A toy figure's back has a pocket with two button cells, and this cover must close it so that a child can't open it without a screwdriver; 200,000 are needed a year. Measured from the screw's axis, the recess for it is 16.6 mm wide from 2.1 to 15.5 mm below, with a tab 6.4 mm wide that reaches 3.2 mm above, and it is 1.6 mm deep. Under its lower edge are three slots, 3.4 mm wide at 0 and ±4.6 mm, which lie 1.2 to 2.9 mm in from the back face and run down at least 2 mm. An M2 insert sits 3.4 mm in, at the floor of a 5 mm well. The bought M2 × 6 screw has a 1.4 mm waist for 4 mm under its head, then 2 mm of thread, and must stay with the cover when undone.

One screw at the top and hooks at the bottom are enough to hold this cover. Three tongues, 3.2 mm wide and 1.2 mm thick, reach 1.5 mm below the edge into the slots. The door hooks in at a tilt and swings shut.

The plate is 1.6 mm thick, so it lies flush, and has about 0.2 mm of play all round.

The screw is kept by a 1.0 mm web with a 1.6 mm hole. The 2 mm thread forms its way through once, and then the 1.4 mm waist turns freely. A 4.4 mm boss behind the web, bored to about 2.3 mm, gives the thread 2.4 mm of room to back into, so it can leave the insert fully without leaving the door.

It is injection moulded in ABS, parted at the inner face. A core pin forms the boss's bore.

CAD program (build123d, mm):

```python
"""Cell door, in the frame of the figure: x runs across, y to the rear and z up. The screw's axis is at x = 0, z = 42.5, and the back face at y = 15.1."""

import math
from build123d import *

DRAFT = 1.5
PIN_DRAFT = 0.7
LEAD_IN = 0.3
CORE_BACK = 15.1
DOOR_T, DOOR_SCREW = 1.6, (0, 42.5)
DOOR_SEAT = CORE_BACK - DOOR_T  # it lies flush in the back
DOOR_OUTLINE = [(3, 45.5, 2.6), (3.2, 40.2), (8.1, 40.2, 1), (8.1, 27.2, 1)]
DOOR_TONGUES, TONGUE_W, TONGUE_T, TONGUE_FACE, TONGUE_TIP = (-4.6, 0, 4.6), 3.2, 1.2, 13.8, 25.7  # x; y; z
DOOR_BOSS_D, DOOR_BOSS_END, DOOR_WEB = 4.4, 11.7, 1.0  # the screw's thread backs into this boss, and the web keeps it there


def side(x=0.0):
    """Sketch plane for (y, z) outlines; heights run along x."""
    return Plane.YZ.offset(x)


def front(y=0.0):
    """Sketch plane for (x, z) outlines; heights run forward, along -y."""
    return Plane.XZ.offset(-y)


def both_sides(half):
    """A whole outline from its half with u >= 0."""
    return [*half, *((-u, *rest) for u, *rest in reversed(half) if u)]


def inset(outline, by):
    """The outline, anticlockwise, with each side moved inward."""
    if sum(a[0] * b[1] - b[0] * a[1] for a, b in zip(outline, [*outline[1:], outline[0]])) < 0:
        outline = outline[::-1]
    corners = [Vector(*p[:2]) for p in outline]
    inward = [Vector(0, 0, 1).cross(b - a).normalized() for a, b in zip(corners, [*corners[1:], corners[0]])]
    moved = [p + (inward[k - 1] + inward[k]) * (by / (1 + inward[k - 1].dot(inward[k]))) for k, p in enumerate(corners)]
    return [(p.X, p.Y, *q[2:]) for p, q in zip(moved, outline)]


def drafted_rims(outline, shrink, corner):
    """Root and tip of a drafted outline, with concentric round corners. A point's third number is its own radius."""
    around = zip([outline[-1], *outline], outline, [*outline[1:], outline[0]])
    outline = [b for a, b, c in around if abs((b[0] - a[0]) * (c[1] - b[1]) - (b[1] - a[1]) * (c[0] - b[0])) > 1e-6]
    levels = [[Vector(*p[:2]) for p in inset(outline, by)] for by in (0, shrink)]
    wanted = [p[2] if len(p) > 2 else corner for p in inset(outline, 0)]
    count, root = len(wanted), levels[0]
    ways = [(root[(k + 1) % count] - root[k]).normalized() for k in range(count)]
    turns = [math.atan2(ways[k - 1].cross(ways[k]).Z, ways[k - 1].dot(ways[k])) for k in range(count)]
    reach = [abs(math.tan(t / 2)) for t in turns]
    rims = []
    for by, points in zip((0, shrink), levels):
        arcs = []
        for k, p in enumerate(points):
            radius = wanted[k] + (shrink - by if turns[k] > 0 else by)
            start, end = p - ways[k - 1] * (radius * reach[k]), p + ways[k] * (radius * reach[k])
            arcs.append((start, ways[k - 1], end))
        edges = []
        for k, (start, way, end) in enumerate(arcs):
            edges += [Edge.make_tangent_arc(start, way, end), Edge.make_line(end, arcs[(k + 1) % count][0])]
        rims.append(Wire(edges))
    return rims


def pad(plane, outline, root, tip, corner=0.5, edge=0.0, draft=DRAFT):
    """A drafted extrusion that narrows from the height root to the height tip, where its edge is rounded."""
    rims = drafted_rims(outline, abs(tip - root) * math.tan(math.radians(draft)), corner)
    solid = Solid.make_loft([Pos(Z=height) * rim for height, rim in zip((root, tip), rims)], ruled=True)
    if edge:
        solid = solid.fillet(edge, solid.faces().sort_by(Axis.Z)[-1 if tip > root else 0].edges())
    return solid.transform_shape(plane.reverse_transform)


def prism(plane, outline, start, end):
    """A straight extrusion with sharp corners."""
    with BuildPart() as part:
        with BuildSketch(plane.offset(start)) as sketch:
            Polygon(*(p[:2] for p in inset(outline, 0)), align=None)
        extrude(sketch.sketch, end - start, dir=plane.z_dir)
    return part.part


def turned(plane, at, profile):
    """A round body about the plane's normal, from (radius, height) points; a third number rounds that corner."""
    with BuildPart() as part:
        with BuildSketch(Plane.XZ) as sketch:
            Polygon(*inset([(0, profile[0][1]), *(p[:2] for p in profile), (0, profile[-1][1])], 0), align=None)
            for r, h, radius in (p for p in profile if len(p) > 2):
                fillet(sketch.vertices().sort_by_distance((r, h))[0], radius)
        revolve(sketch.sketch, Axis.Z)
    return part.part.transform_shape(Plane(plane.location * Pos(*at)).reverse_transform)


def post(plane, at, d, root, tip, draft=PIN_DRAFT):
    """A round boss or core pin, d across at its root."""
    return turned(plane, at, [(d / 2, root), (d / 2 - abs(tip - root) * math.tan(math.radians(draft)), tip)])


face, edge, inner = front(), DOOR_OUTLINE[-1][1], TONGUE_FACE - TONGUE_T
tongue = [(DOOR_SEAT + 0.1, edge + 2.2), (inner, edge + 1.3), (inner, TONGUE_TIP + LEAD_IN), (inner + LEAD_IN, TONGUE_TIP), (TONGUE_FACE, TONGUE_TIP),
          (TONGUE_FACE, edge - 0.2), (TONGUE_FACE + 0.25, edge + 0.05)]
web = CORE_BACK - DOOR_WEB
with BuildPart() as door:
    add(pad(face, both_sides(DOOR_OUTLINE), -DOOR_SEAT, -CORE_BACK, 0.5, 0.3))
    add([prism(side(), tongue, x - TONGUE_W / 2, x + TONGUE_W / 2) for x in DOOR_TONGUES])
    add(post(face, DOOR_SCREW, DOOR_BOSS_D, -DOOR_SEAT, -DOOR_BOSS_END, 1))
    add(turned(face, DOOR_SCREW, [(1.15, -DOOR_BOSS_END), (1.12, -web), (0.8, -web), (0.8, -CORE_BACK)]), mode=Mode.SUBTRACT)

result = door.part
```
